- Grips tiles, plaster and vinyl under water for a self-driving pool cleaner, on the floor and up the walls.
- Position datum: the middle plane of the wheel, outward positive.
- Rim: 160 mm in diameter, from −11.9 to +11.6 mm. It has fifty straight ribs, 2.6 mm wide and 3.6 mm high, from −7 to +8.6 mm.
- The axle must run 100.5 mm above the floor, because other parts are set to that height. The exception is one hump on each tyre, which lifts its wheel by about 4 mm once a turn.
- The machine's side stands at −16.4 mm.
- Torque: about 2 N m while driving, up to 16 N m if the wheel jams.
- The owner replaces it by hand. It must not creep off sideways when the head turns on the spot.
- Chlorine, sun, sand.
- 120,000 a year, two per machine.

Grip and wear in chlorinated water point to a tough elastomer that can still be stretched by hand, so the tyre is injection moulded in TPU.

Grooves in the bore take the rim's fifty ribs, so torque doesn't rely on friction. Even 16 N m is only about 4 N per rib. The bore is 0.4 mm small on the radius and sits tight.

Ten of the grooves are shut at both ends. Their lips drop behind the ribs and hold the tyre sideways over the full 3.6 mm. To get there, the lips stretch by 83.6/79.6, or 5 %, which hands can manage. The other forty run out at the inner face, so that the tyre strips off the mould's core.

The tread has 80 cross ribs, 12 mm high, tapering from 4.4 to 2.4 mm. The gaps between them are open at both sides, so sand can leave. The tread is 24.4 mm wide, and the tyre 26.4 mm over its wear marks, which leaves 3.2 mm to the machine's side. Some ribs carry wear marks at their ends, and one hump stands 4 mm proud.

The model, in FreeCAD:

```python
"""Tyre."""

import math
import FreeCAD as App
import Part
from FreeCAD import Vector

DRAFT = 0.65
TYRE_R = 100.5
TYRE_ROOT_R = 88.5
TYRE_W = 24.4
TREAD_RIBS, TREAD_ROOT, TREAD_TIP = 80, 4.6, 2.4
HUMP_R = 104.5
NUB_GROUPS, NUBS, NUB_H, TYRE_STRETCH = 3, 9, 1, 0.4
SHUT_GROOVES = 10
RIM_R, RIM_IN, RIM_OUT = 80, -11.9, 11.6
RIM_RIBS, RIM_RIB_W, RIM_RIB_H, RIM_RIB_IN, RIM_RIB_OUT = 50, 2.6, 3.6, -7, 8.6
ORIGIN, Z = Vector(0, 0, 0), Vector(0, 0, 1)


def lean(depth, angle=DRAFT):
    return depth * math.tan(math.radians(angle))


def polar(r, angle):
    return r * math.cos(math.radians(angle)), r * math.sin(math.radians(angle))


def polygon(points):
    return Part.Face(Part.makePolygon(points + points[:1]))


def prism(corners, half, r):
    """The outline from -half to half in z, with its two outermost corners rounded."""
    solid = polygon([Vector(x, y, -half) for x, y in corners]).extrude(Vector(0, 0, 2 * half))
    crest = max(x for x, y in corners)
    edges = [e for e in solid.Edges if abs(e.CenterOfMass.z) < 0.01 and e.CenterOfMass.x > crest - 0.01]
    return solid.makeFillet(r, edges)


def rim_rib(start, end=RIM_RIB_OUT):
    """A rib on +x with rounded crest corners, narrowing by the draft toward end; its full width is at RIM_RIB_IN."""
    x, y = RIM_R + RIM_RIB_H - 1, RIM_RIB_W / 2 - 1
    rings, faces = [], []
    for z in (start, end):
        r = 1 - lean(z - RIM_RIB_IN)
        p = [
            Vector(RIM_R - 1, -y - r, z),
            Vector(x, -y - r, z),
            Vector(x + r, -y, z),
            Vector(x + r, y, z),
            Vector(x, y + r, z),
            Vector(RIM_R - 1, y + r, z),
        ]
        faces.append(Part.Face(Part.Wire([
            Part.makeLine(p[0], p[1]),
            Part.makeCircle(r, Vector(x, -y, z), Z, -90, 0),
            Part.makeLine(p[2], p[3]),
            Part.makeCircle(r, Vector(x, y, z), Z, 0, 90),
            Part.makeLine(p[4], p[5]),
            Part.makeLine(p[5], p[0]),
        ])))
        rings.append(p)
    low, high = rings
    for i, j in ((0, 1), (2, 3), (4, 5), (5, 0)):
        faces.append(polygon([low[i], low[j], high[j], high[i]]))
    for i, side in ((1, -y), (3, y)):
        faces.append(Part.makeLine(low[i], high[i]).revolve(Vector(x, side, 0), Z, 90))
    return Part.Solid(Part.Shell(faces))


def rim_face():
    """The rim's outside, from its inner edge to its outer."""
    return [(RIM_R - lean(RIM_RIB_IN - RIM_IN), RIM_IN), (RIM_R, RIM_RIB_IN), (RIM_R - lean(RIM_OUT - RIM_RIB_IN), RIM_OUT)]


def make_tyre():
    """The hump lies on +x; the bore is smaller than the rim, on which it is stretched."""
    half, step = TYRE_W / 2, 360 / TREAD_RIBS
    inner, crest, outer = ((r - TYRE_STRETCH, z) for r, z in rim_face())
    section = [(TYRE_ROOT_R - 1, -TREAD_ROOT / 2), (TYRE_R, -TREAD_TIP / 2), (TYRE_R, TREAD_TIP / 2), (TYRE_ROOT_R - 1, TREAD_ROOT / 2)]
    side = Part.makeBox(TYRE_R + 0.1 - RIM_R, 10, TYRE_W, Vector(RIM_R, -5, -half))
    side = side.makeFillet(1.6, [e for e in side.Edges if e.CenterOfMass.x > TYRE_R and abs(e.CenterOfMass.z) > half - 0.01])
    rib = prism(section, half, 1).common(side)
    nubbed = rib.fuse(Part.makeBox(3.7, 2.2, TYRE_W + 2 * NUB_H, Vector(TYRE_R - 5.5, -1.1, -half - NUB_H)))
    marked = {round(TREAD_RIBS * (g + 0.5) / NUB_GROUPS) + k - NUBS // 2 for g in range(NUB_GROUPS) for k in range(NUBS)}
    arch = [polar(TYRE_R - 3, -step - 1.2), polar(HUMP_R + 0.4, -step - 0.4), polar(HUMP_R + 0.4, step + 0.4), polar(TYRE_R - 3, step + 1.2)]

    profile = [(inner[0], -half - 0.3), (TYRE_ROOT_R, -half - 0.3), (TYRE_ROOT_R, half + 0.3), (outer[0], half + 0.3), outer, crest, inner]
    tyre = polygon([Vector(r, 0, z) for r, z in profile]).revolve(ORIGIN, Z, 360)
    # The seam lies in a groove that runs out
    tyre = tyre.rotated(ORIGIN, Z, 360 / RIM_RIBS)

    # Grooves for the rim's ribs: some are shut at both ends and keep the tyre on; the others run out at the inner face, for the mould's core
    shut, run_out = rim_rib(RIM_RIB_IN), rim_rib(-half - 1)
    grooves = [(run_out if k % (RIM_RIBS // SHUT_GROOVES) else shut).rotated(ORIGIN, Z, 360 * k / RIM_RIBS) for k in range(RIM_RIBS)]
    tyre = tyre.cut(grooves)

    # Tread ribs, some with wear marks on their sides; the hump is an arch over three of them
    ribs = [(nubbed if k in marked else rib).rotated(ORIGIN, Z, k * step) for k in range(TREAD_RIBS)]
    return tyre.fuse(ribs + [prism(arch, half - 0.4, 5)]).removeSplitter()


result = make_tyre()
Part.show(result)
```
